This housing closes the rear of a hydraulic motor and holds its valve at up to 210 bar. From its front face, on one axis, it takes a plate 120.96 mm in diameter and 20 thick, a turning disc of 99.92 to 44 mm, which feeds port A from its rim 27 to 37 mm deep, and a sliding plate with a 99 mm flange to 51, a 71.96 mm piston to 61 and a 47.96 mm hub to 93, necked to 42 mm from 86 to 90 to let drain oil round it; port B works behind the piston, and three springs (10 mm diameter, 19.5 long) and a 6 x 16 pin act on the flange at 44.5 mm radius. Two G1 hoses come from above, four M16 x 190 bolts on a 103 mm square clamp it through an 80 mm stator into 25 mm of thread, and drain oil arriving at 68 mm radius, -60 degrees, must escape to the lower port. The room is 165 mm wide; 3,000 are needed yearly.

Four stepped bores, of 121, 100, 72 and 48 mm, are turned in one chucking so that disc, piston and hub share an axis. The first is 19.98 mm deep, so its plate is clamped. Behind a short land for the disc, the bore widens to 112 mm as port A's room. This leaves 8.3 mm of iron to the bolt holes.

The hub's bore is 94 mm deep, more than the 91 mm body, so a bulge on the back keeps 13 mm behind it. The bolt heads sit at 85 mm: 190 - 85 - 80 leaves the 25 mm of thread.

Ductile iron, sand cast round a stepped core, gives body, bulge and raised port pad in one piece. All passages are straight drillings. Port A stands at 46.5 mm, over the room, and port B at 71.5 mm, behind the piston. Underneath, two bores with 5 mm ball seats lead the drain from the hub's neck to either port.

The model, in CadQuery:

```python
"""Valve housing."""

import math
import cadquery as cq

G14 = (13.157, 1.337)
G1 = (33.249, 2.309)
EDGE, LEAD_IN = 0.5, (0.7, 2)  # chamfers: of turned edges, and of bores that an O-ring or a close fit enters
STACK = (74, 64.5, 12)
BULGE_R = 70
DRAFT = 1.2
PLUG_SEAT = 69.5
PLUG_TAP = 13
PLUG_DRILL = 11.8
PLUG_DRILL_L = 18
TIE_SQUARE = 103
TIE_HOLE = 17
TIE_SINK = 25
TIE_SEAT = 85
DOWEL_D = 6
DOWEL_IN = 10
PLATE_D = 121
CHANNEL_T = 20
NIP = 0.02  # a seat is so much shallower than its plate, which is clamped as the sections close face to face
DISC_D = 100
PISTON_D = 72
HUB_D = 48
SPRING_R, SPRING_HOLE, SPRING_HOLE_L = 44.5, 10.5, 19
VALVE_L, PAD_Y, PAD_W, PAD_L, PAD_Z, PAD_CUT = 91, 81, 119.5, 99.5, 51.5, (29.5, 23)
BOSS = (52, VALVE_L), (32, 107)  # (x, z) of the bulge on the back
PORTS = (-24.5, 46.5), (24.5, 71.5)  # (x, z) of A and B
PORT_TAP, PORT_DRILL, PORT_DRILL_L, THROAT_D, THROAT_L = 18.5, 30.5, 22.5, 20, (41, 58)
PAD_HOLE, PAD_HOLE_STEP, PAD_TAP = (10, 1.5), (23.5, -12.5), 12
PAD_HOLES = [(x + s * PAD_HOLE_STEP[0], z + s * PAD_HOLE_STEP[1]) for x, z in PORTS for s in (1, -1)]
RECESS_Z = CHANNEL_T - NIP
ROOM_D, ROOM_FROM, ROOM_Z, PISTON_Z, HUB_Z = 112, 26, 51.5, 76, 94  # the disc runs in the land ahead of the room
CHECK_X = 13
CHECK_Y = -65
CHECK_Z = 87
CHECK_D = 9
CHECK_L = 37.5
SEAT_D = 5
CHECK_SPOT, CHECK_FEEDS = 22, ((-CHECK_X, -44), (CHECK_X, -30.5))
RETURN_D, RETURN_R, RETURN_ANGLE, RETURN_PAST = 5, 68, -60, 3
RETURN_L = CHECK_Z + RETURN_PAST
RETURN_STEP = 6, 45  # the long hole in the valve housing begins wider
CROSS_D, CROSS_LEAN, CROSS_FROM, CROSS_L = 4.2, 15, 12, 65  # a cross drilling, which leans to pass the check valve
EXPANDER_D = 5
EXPANDER_SEAT = 8


def polar(r, degrees):
    return r * math.cos(math.radians(degrees)), r * math.sin(math.radians(degrees))


def circle_of(r, count, start=0):
    return [polar(r, start + 360 * k / count) for k in range(count)]


TIE_BOLTS = circle_of(TIE_SQUARE / math.sqrt(2), 4, 45)
SPRINGS = circle_of(SPRING_R, 3, 90)
RETURN = polar(RETURN_R, RETURN_ANGLE)


def turned(*points):
    """Revolves a half section of (radius, z) points, which starts from the axis and ends on it."""
    return (
        cq.Workplane("XZ")
        .polyline([(0, points[0][1]), *points])
        .close()
        .revolve(360, (0, 0, 0), (0, 1, 0))
    )


def tip(d, to=0, point=140):
    """The length over which a drill's point narrows from one diameter to another."""
    return (d - to) / 2 / math.tan(math.radians(point / 2))


def drilled(body, places, *points):
    """Cuts a hole with this half section of (radius, depth) points at each place."""
    tool = turned(*points).val()
    for place in places:
        body = body.cut(tool.moved(place))
    return body


def from_front(places, z=0):
    return [cq.Location((x, y, z)) for x, y in places]


def from_above(places, y):
    return [cq.Location((x, y, z), (1, 0, 0), 90) for x, z in places]


def from_below(y):
    return [cq.Location((x, y, CHECK_Z), (1, 0, 0), -90) for x in (-CHECK_X, CHECK_X)]


def bulged_square(middle, corner, radius):
    points = [polar(corner * math.sqrt(2) if k % 2 else middle, 45 * k) for k in range(8)]
    middles = "<X or >X or <Y or >Y"
    return (
        cq.Sketch()
        .polygon(points + points[:1])
        .vertices(f"not ({middles})")
        .fillet(radius)
        .reset()
        .vertices(middles)
        .fillet(BULGE_R)
        .reset()
    )


def drafted(points, radius, y, length):
    """A block along y with draft, from an outline of (x, z) points with rounded corners."""
    sharp = cq.Face.makeFromWires(cq.Wire.makePolygon([cq.Vector(u, y, v) for u, v in points], close=True))
    outline = sharp.fillet2D(radius, sharp.Vertices()).outerWire()
    end = outline.offset2D(-abs(length) * math.tan(math.radians(DRAFT)), "intersection")[0]
    return cq.Workplane(obj=cq.Solid.makeLoft([outline, end.moved(cq.Location((0, length, 0)))]))


def valve_housing_casting(stock=0):
    """Parted at y = 0, with stock on the front face and the port pad."""
    x, z, (cut_x, cut_z) = PAD_W / 2, PAD_L / 2, PAD_CUT
    pad = [(x - cut_x, -z), (x, cut_z - z), (x, z - cut_z), (x - cut_x, z)]
    pad += [(-u, -v) for u, v in pad]
    back = [(PAD_Y, -20), (PAD_Y, VALVE_L), *BOSS]
    back += [(-u, v) for u, v in back[::-1]]

    stack = cq.Workplane("XY", origin=(0, 0, -10)).placeSketch(bulged_square(*STACK)).extrude(2 * VALVE_L)
    body = drafted(back, 8, 0, PAD_Y).union(drafted(back, 8, 0, -PAD_Y)).intersect(stack)
    port_pad = drafted([(u, v + PAD_Z) for u, v in pad], 5, PAD_Y / 2, PAD_Y / 2 + stock)

    def at_pad_foot(edge):
        middle = cq.Vertex.makeVertex(*edge.positionAt(0.5).toTuple())
        return edge.BoundingBox().ymax < PAD_Y - 1 and port_pad.val().distance(middle) < 0.01

    ahead = cq.Workplane("XY").box(200, 200, 50, centered=(True, True, False)).translate((0, 0, -50 - stock))
    return body.union(port_pad).edges().filter(at_pad_foot).fillet(3).cut(ahead)


# the bores for plate, disc, piston and hub, with the room round the disc
bores = turned(
    (PLATE_D / 2 + EDGE, 0),
    (PLATE_D / 2, EDGE),
    (PLATE_D / 2, RECESS_Z),
    (DISC_D / 2 + EDGE, RECESS_Z),
    (DISC_D / 2, RECESS_Z + EDGE),
    (DISC_D / 2, ROOM_FROM),
    (ROOM_D / 2, ROOM_FROM),
    (ROOM_D / 2, ROOM_Z),
    (PISTON_D / 2 + LEAD_IN[0], ROOM_Z),
    (PISTON_D / 2, ROOM_Z + LEAD_IN[1]),
    (PISTON_D / 2, PISTON_Z),
    (HUB_D / 2 + LEAD_IN[0], PISTON_Z),
    (HUB_D / 2, PISTON_Z + LEAD_IN[1]),
    (HUB_D / 2, HUB_Z),
    (0, HUB_Z),
)
housing = valve_housing_casting().cut(bores)

# tie bolts
housing = drilled(
    housing,
    from_front(TIE_BOLTS),
    (TIE_HOLE / 2, -1),
    (TIE_HOLE / 2, TIE_SEAT - EDGE),
    (TIE_HOLE / 2 + EDGE, TIE_SEAT),
    (TIE_SINK / 2, TIE_SEAT),
    (TIE_SINK / 2, TIE_SEAT + VALVE_L),
    (0, TIE_SEAT + VALVE_L),
)

for port, throat in zip(from_above(PORTS, PAD_Y), THROAT_L):  # G1: A to the room round the disc, B behind the balance plate
    housing = drilled(
        housing,
        [port],
        (G1[0] / 2, 0),
        (G1[0] / 2, PORT_TAP),
        (PORT_DRILL / 2, PORT_TAP),
        (PORT_DRILL / 2, PORT_DRILL_L),
        (THROAT_D / 2, PORT_DRILL_L),
        (THROAT_D / 2, throat),
        (0, throat + tip(THROAT_D)),
    )

pad_d, pad_pitch = PAD_HOLE
housing = drilled(
    housing,
    from_above(PAD_HOLES, PAD_Y),
    (pad_d / 2 + EDGE, 0),
    (pad_d / 2, EDGE),
    (pad_d / 2, PAD_TAP),
    ((pad_d - pad_pitch) / 2, PAD_TAP),
    ((pad_d - pad_pitch) / 2, PAD_TAP + 2 * pad_pitch),
    (0, PAD_TAP + 2 * pad_pitch + tip(pad_d - pad_pitch)),
)

# springs and dowel
housing = drilled(
    housing,
    from_front(SPRINGS, ROOM_Z),
    (SPRING_HOLE / 2, 0),
    (SPRING_HOLE / 2, SPRING_HOLE_L),
    (0, SPRING_HOLE_L),
)
housing = drilled(
    housing,
    from_front([(SPRING_R, 0)], ROOM_Z),
    (DOWEL_D / 2, 0),
    (DOWEL_D / 2, DOWEL_IN + 1),
    (0, DOWEL_IN + 1 + tip(DOWEL_D)),
)

# check valves from the drain channel to each port
housing = drilled(
    housing,
    from_below(CHECK_Y),
    (CHECK_SPOT / 2, -10),
    (CHECK_SPOT / 2, 0),
    (G14[0] / 2, 0),
    (G14[0] / 2, PLUG_TAP),
    (PLUG_DRILL / 2, PLUG_TAP),
    (PLUG_DRILL / 2, PLUG_DRILL_L),
    (CHECK_D / 2, PLUG_DRILL_L + tip(PLUG_DRILL, CHECK_D)),
    (CHECK_D / 2, CHECK_L),
    (SEAT_D / 2, CHECK_L + tip(CHECK_D, SEAT_D)),
    (SEAT_D / 2, PLUG_SEAT),
    (0, PLUG_SEAT),
)
housing = drilled(
    housing,
    from_front(CHECK_FEEDS),
    (SEAT_D / 2, 0),
    (SEAT_D / 2, CHECK_Z),
    (0, CHECK_Z + tip(SEAT_D)),
)

# drain channel
step_d, step_l = RETURN_STEP
housing = drilled(
    housing,
    from_front([RETURN]),
    (step_d / 2, 0),
    (step_d / 2, step_l),
    (RETURN_D / 2, step_l + tip(step_d, RETURN_D, 118)),
    (RETURN_D / 2, RETURN_L),
    (0, RETURN_L + tip(RETURN_D, point=118)),
)
cross_at = cq.Location((*RETURN, CHECK_Z), (0, 0, 1), CROSS_LEAN) * cq.Location((0, -CROSS_FROM, 0), (1, 0, 0), -90)
housing = drilled(
    housing,
    [cross_at],
    (EXPANDER_D / 2, 0),
    (EXPANDER_D / 2, EXPANDER_SEAT),
    (CROSS_D / 2, EXPANDER_SEAT + tip(EXPANDER_D, CROSS_D, 118)),
    (CROSS_D / 2, CROSS_L),
    (0, CROSS_L + tip(CROSS_D, point=118)),
)

result = housing
```
